Mosquitoes are blown down on to a glue card, and the air has to leave sideways without them. Please design the screen round that space. z = 0 is the rim of the drawer on which it stands; the axis is the card's.

The drawer has a round recess, 102 mm across, with the card's top at z −7. Above, a fixed collar with a bore of 101 and an outside of 106 mm has its lower edge at z 51. Screen and drawer slide in under it together, through a mouth 108.8 wide. A scent cup stands 56 mm behind the axis.

The air flow is about 39 m³/h. The smallest insects are 1.2 mm thick, so no gap may let them by. A camera looks down at the card. Staff lift the screen off without tools and wash it. 30 a year.

A slitted ring standing loose on the drawer can be lifted off and washed, and leaves the camera's view open. Over two hundred fine slits in a thin wall suit powder printing, and PA12 stands washing and rough hands.

The ring is 106 mm across, like the collar above it, which leaves 1.4 mm to each side of the mouth. It is 50.2 high, so it passes 0.8 mm under the collar, too little for an insect. A spigot of 101.6 mm drops 4 mm into the recess to centre it, and stays 3 mm above the card.

The slits are 1 mm wide, under the insects' 1.2. Two rows of 110, each 21.5 long, give 4,730 mm², so the air leaves at about 2.3 m/s. The solid band between the rows ties the bars together, since the wall is only 1.2 mm thick.

The model, in CadQuery:

```python
"""Screen. Lets the air out through 1 mm slits and keeps the insects over the card; it comes out on the drawer, and lifts off to be washed."""

import cadquery as cq

GAP = 0.2  # round printed pieces
SCREEN_D, SCREEN_T, SCREEN_SLITS, SLIT_L, SCREEN_GAP = 106, 1.2, 110, 21.5, 0.8
DRAWER_RIM = 370
DRAWER_MOUTH = 421
CARD_D = 100


def turned(profile):
    """The half section of a round piece, from (diameter, z) corners."""
    return cq.Workplane("XZ").polyline([(d / 2, z) for d, z in profile]).close()


high, inner, spigot = DRAWER_MOUTH - SCREEN_GAP - DRAWER_RIM, SCREEN_D - 2 * SCREEN_T, CARD_D + 2 - 2 * GAP
screen = turned(
    [(spigot - 3, -4), (spigot - 1, -4), (spigot, -3), (spigot, 0), (SCREEN_D, 0), (SCREEN_D, high), (inner, high), (inner, 2), (spigot - 3, 1)]
).revolve(360, (0, 0, 0), (0, 1, 0))
for low in (2.5, SLIT_L + 4.5):
    slits = (
        cq.Workplane("XY", origin=(0, 0, low))
        .polarArray(SCREEN_D / 2, 0, 360, SCREEN_SLITS)
        .rect(6, 1)
        .extrude(SLIT_L)
    )
    screen = screen.cut(slits)

result = screen
```
